A screw terminal clamps stranded copper up to 35 mm² (8.2 mm gauge) by lifting it against a fixed tongue. This part does the lifting. Heights run from the tongue's underside, on the screw's axis.

- Tongue and the plate on it: 7.5 mm wide, top at +3.2 mm. The part slips on over their free end.
- Screw: M5 x 14, head seated at +17.8 mm. At 3.5 Nm it pulls 2.5 kN, or 3.5 kN at low friction.
- A metal bridge carries the head: underside at +16.3 mm, legs 9.0 mm apart along the wire.
- Plastic pocket: 12.5 mm across the wire, 8.3 mm along it, floor at -10.3 mm. It has to stop the part turning.
- Open, it must pass the gauge; closed, it must leave under 1 mm.
- Make 600,000 a year, for distribution boards at -40 to +70 °C.

Thread, wire and tongue all have to fit inside one closed loop that bears 3.5 kN. A strip of DC01 steel, 8 x 2 mm, is wrapped into a box on a multi-slide, so it needs no weld.

- **Roof.** Two laps give 4 mm of steel and five turns of M5. Thread shear is 3,500 N / 55 mm² = 64 MPa; a single lap would double it.
- **Floor.** With the wire's load spread over 8.3 mm, it bends at about 3,500 x 8.3 / 12 / 5.3 mm³ = 460 MPa. Soft DC01 would yield, so the cage is case-hardened after tapping, then zinc-plated and baked. I estimate that it bears 3.9 kN, still to be tested.
- **Opening.** It clears 8.3 x 8.3 mm under the tongue.
- **Height.** At 18.2 mm, the cage rises 8.1 mm and still stops 0.3 mm below the bridge.
- **Width.** 12.3 mm leaves 0.1 mm a side, so the pocket takes the torque.

The part in FreeCAD (millimetres):

```python
"""Terminal cage. The screw's axis is z and the wire runs along y. z = 0 is the cage's underside, 10.3 mm below the tongue's underside when open."""

import FreeCAD as App
import Part
from FreeCAD import Vector

ENTRY = (8.3, 8.3)
CAGE_T, CAGE_R, CAGE_L, CAGE_H, CAGE_LAP, LAP_GAP = 2, 1, 8, 18.2, 3.45, 0.08
CAGE_W = ENTRY[0] + 2 * CAGE_T
SIDE, ROOF = (CAGE_W - CAGE_T) / 2, CAGE_H - CAGE_T / 2
UNDER_ROOF = ROOF - CAGE_T - LAP_GAP
CAGE_PATH = [(CAGE_LAP, UNDER_ROOF), (-SIDE, UNDER_ROOF), (-SIDE, CAGE_T / 2), (SIDE, CAGE_T / 2), (SIDE, ROOF), (-SIDE, ROOF)]
THREAD = 5


def bent(path, thickness, radius, width):
    """A strip along its centre line, with that inner radius at each bend."""
    # every bend is a right angle to the left, so the left side is the inner one
    points = [Vector(x, -width / 2, z) for x, z in path]
    normals = [Vector(a.z - b.z, 0, b.x - a.x).normalize() for a, b in zip(points, points[1:])]
    shifts = [normals[0]] + [m + n for m, n in zip(normals, normals[1:])] + [normals[-1]]
    inner = [p + s * (thickness / 2) for p, s in zip(points, shifts)]
    outer = [p - s * (thickness / 2) for p, s in zip(points, shifts)]

    outline = Part.makePolygon(outer + inner[::-1] + outer[:1])
    strip = Part.Face(outline).extrude(Vector(0, width, 0))
    for corners, r in ((outer[1:-1], radius + thickness), (inner[1:-1], radius)):
        middles = [c + Vector(0, width / 2, 0) for c in corners]
        edges = [e for e in strip.Edges if any((e.CenterOfMass - m).Length < 1e-4 for m in middles)]
        strip = strip.makeFillet(r, edges)
    return strip


cage = bent(CAGE_PATH, CAGE_T, CAGE_R, CAGE_L)
# tapped through both laps of the roof: five turns, 0.8 diameters
cage = cage.cut(Part.makeCylinder(THREAD / 2, 3 * CAGE_T, Vector(0, 0, CAGE_H - 3 * CAGE_T)))

result = cage
Part.show(result)
```
